Four water-cooled capacitors stand side by side in each side bay of a furnace power unit. Design the deck that they slide onto from the front door.

Heights are from the floor sheet, depths from the cabinet's front face.
- Capacitors: 40 kg each, 140 mm wide, at 85 and 255 mm either side of the bay's middle. Their feet reach from 310 to 830 mm deep.
- Door sill: its top is at 95 mm. The capacitors must pass over it.
- Front bolts: one M10 through each foot, 327 mm deep, into a tapped bar 12 mm thick under the deck. These bolts also earth the metal cases through the deck.
- Rear: an upright keeper plate, 660 mm wide, stands on the floor with its front face at 798 mm. It holds the rear feet down and carries the deck's rear edge. The deck is welded to it and to the floor sheet.

The bay is closed and dry, but a hose may leak. Two go into each unit, 120 a year.

A capacitor of 40 kg should slide in without being lifted over an edge, so the deck's top lies at 97 mm, 2 mm above the sill.

It is one piece of 4 mm S235, laser cut and folded once. The fold makes the front leg, which stands on the floor; the keeper carries the rear. Between them the four capacitors bring 1,570 N: over 500 mm that is 98 N·m, and a section of 660 × 4²/6 = 1,760 mm³ sees 56 MPa. No ribs are needed.

The front face is at 295 mm, so the feet lie on the flat, clear of the bend. The 660 mm width leaves 5 mm outside the outer capacitors.

Four 14 mm holes clear the M10 bolts by 2 mm all round, so only the bar's threads place them. The deck is powder coated with the body but masked at these bolts, so that the feet press on bare metal for the earth path.

The model, in FreeCAD:

```python
"""Can deck.

Origin on its top, in the bay's middle: 97 mm above the floor sheet and 570 mm deep.
y runs to the rear, z up. FLOOR and SEAT_Z are heights above the ground under the cabinet.
"""

import math

import FreeCAD as App
import Part
from FreeCAD import Vector

SKIN = 3
BASE_H = 75
FLOOR = BASE_H + SKIN
FLOAT_HOLE = 14
CAN_X = (-255, -85, 85, 255)
CAN_FOOT_Y = 243
SEAT_W = 660
SEAT_T = 4
SEAT_Z = 175
SEAT_FRONT = 275
SEAT_BACK = 228
THROUGH = 4000

CAN_BOLTS = [(x, -CAN_FOOT_Y) for x in CAN_X]


def point(y, z):
    return Vector(-SEAT_W / 2, y, z)


# Bend with inside radius SEAT_T
inner = SEAT_T
outer = inner + SEAT_T
bend_y = outer - SEAT_FRONT
bend_z = -outer
lip_z = FLOOR - SEAT_Z
diagonal = math.sqrt(0.5)

outer_low = point(bend_y - outer, bend_z)
outer_mid = point(bend_y - outer * diagonal, bend_z + outer * diagonal)
outer_top = point(bend_y, bend_z + outer)
inner_low = point(bend_y - inner, bend_z)
inner_mid = point(bend_y - inner * diagonal, bend_z + inner * diagonal)
inner_top = point(bend_y, bend_z + inner)

lip_outer = point(-SEAT_FRONT, lip_z)
lip_inner = point(SEAT_T - SEAT_FRONT, lip_z)
back_top = point(SEAT_BACK, 0)
back_bottom = point(SEAT_BACK, -SEAT_T)

profile = Part.Wire([
    Part.LineSegment(lip_outer, outer_low).toShape(),
    Part.Arc(outer_low, outer_mid, outer_top).toShape(),
    Part.LineSegment(outer_top, back_top).toShape(),
    Part.LineSegment(back_top, back_bottom).toShape(),
    Part.LineSegment(back_bottom, inner_top).toShape(),
    Part.Arc(inner_top, inner_mid, inner_low).toShape(),
    Part.LineSegment(inner_low, lip_inner).toShape(),
    Part.LineSegment(lip_inner, lip_outer).toShape(),
])
piece = Part.Face(profile).extrude(Vector(SEAT_W, 0, 0))

for x, y in CAN_BOLTS:
    piece = piece.cut(Part.makeCylinder(FLOAT_HOLE / 2, THROUGH, Vector(x, y, -THROUGH / 2)))

result = piece
Part.show(result)
```
